- Upright in the hidden frame of a standing cut-out figure; ties foot, shoulder shelf, front and rear sheets.
- Datum: top of the sole at the front sheet's back.
- Rear sheet, 2 thick, starts 66 mm back; it comes off for service.
- Sole and shelf are 5 thick, slotted 30.3 × 5.3, centred 33 back. Shelf underside is 716.5 up; a bearing block above it needs a key about 3 high.
- Two decks with 30 × 5 tabs cross at 236 and 476 up, 33 back.
- Front sheet: grooves 2 deep for 30 mm tenons at 116, 356 and 596 up. Rear sheet: 30.6 × 5.6 slots at 116 and 596.
- Foot angle: two M4 bolts 19 up, 20 and 46 back.
- Leads cross 65 to 85 up, 27 to 46 back; the servos' own leads cross 670 to 685 up, 23 to 40 back.
- Worst brief load: 75 N front to back at the top.
- Outdoors, dry; low weight matters. 40 a year.

All the joints lie in one plane, so a flat plate does the job. I laser-cut it from 5 mm acrylic, which cements to the acrylic sheets around it, all but the removable rear one, and needs no tool.

The tabs are 30 mm wide with chamfered corners and stop 0.3 mm short, so the plate's edges seat and not the tab ends. The top tab is 7.7 mm long: through the shelf and 2.7 mm into the bearing block.

Three windows 36 mm wide take out about 120 g and let the leads through the lowest and the highest. They leave 15 mm rails. At the foot of the lowest window, 75 N gives 16 MPa from overall bending and 17 MPa from bending of the rails, together 33 MPa. Acrylic takes about 70 briefly, but not for long spells near half of that. The window corners have 12 mm radii to keep notches out. Solid bands stay around each deck slot.

The part in build123d (millimetres):

```python
"""Rib, drawn flat: x runs back and y up. The top of the sole at the front sheet's back is at x = 4, y = 14."""

from build123d import *

THICK = 5
FACE = 4  # the front sheet
COVER = 2  # the rear sheet
METAL = 3  # the aluminium base plate under the sole
PLAY = 0.3  # of a tab in its slot
LEAD_IN = 0.8  # chamfer at the corners of a tab
TAB = 30  # usual width of a tab
MORTISE_DEPTH = 2  # blind, in the back of the front sheet
M4_CLEAR = 4.5
FOOT_HIGH = 6
BASE_TOP = FOOT_HIGH + METAL
REAR_Y = 70
FRAME_DEEP, FRAME_Y = REAR_Y - FACE, (REAR_Y + FACE) / 2
SOLE_TOP = BASE_TOP + THICK
RIB_KEY = 3
RIB_TENONS, RIB_REAR_TABS = (130, 370, 610), (130, 610)
RIB_WINDOWS, WINDOW_WIDE = ((65, 230), (270, 470), (510, 712)), 36
DECK_ZS = (250, 490)
ANGLE_HOLE = 19
ANGLE_PITCH = 26
ANGLE_YS = (FRAME_Y - ANGLE_PITCH / 2, FRAME_Y + ANGLE_PITCH / 2)
SERVO_TAB_THICK = 2.5
HORN_FACE = 19.5
LEVER_Z = 754
LEVER_GAP = 1.5  # in the shoulder drive, which sets the shelf's height
SHELF_TOP = LEVER_Z - LEVER_GAP - HORN_FACE + SERVO_TAB_THICK


def tab(reach):
    """A tab toward +y with chamfered corners; it stops short of the slot's depth."""
    with BuildSketch() as face:
        with Locations((0, reach - PLAY)):
            Rectangle(TAB, reach, align=(Align.CENTER, Align.MAX))
        chamfer(face.vertices().group_by(Axis.Y)[-1], min(LEAD_IN, reach / 3))
    return face.sketch


def spot(x, y, angle):
    return Location((x, y, 0), angle)


top = SHELF_TOP - THICK
with BuildPart() as rib:
    with BuildSketch():
        with Locations((FACE, SOLE_TOP)):
            Rectangle(FRAME_DEEP, top - SOLE_TOP, align=Align.MIN)
        with Locations(spot(FRAME_Y, top, 0)):
            add(tab(THICK + RIB_KEY))
        with Locations(spot(FRAME_Y, SOLE_TOP, 180)):
            add(tab(THICK))
        with Locations(*[spot(FACE, z, 90) for z in RIB_TENONS]):
            add(tab(MORTISE_DEPTH))
        with Locations(*[spot(REAR_Y, z, -90) for z in RIB_REAR_TABS]):
            add(tab(COVER))
        with Locations(*[(FRAME_Y, z) for z in DECK_ZS]):
            Rectangle(TAB + PLAY, THICK + PLAY, mode=Mode.SUBTRACT)
        for low, high in RIB_WINDOWS:
            with Locations((FRAME_Y, (low + high) / 2)):
                RectangleRounded(WINDOW_WIDE, high - low, 12, mode=Mode.SUBTRACT)
        with Locations(*[(y, SOLE_TOP + ANGLE_HOLE) for y in ANGLE_YS]):
            Circle(M4_CLEAR / 2, mode=Mode.SUBTRACT)
    extrude(amount=THICK)

result = rib.part
```
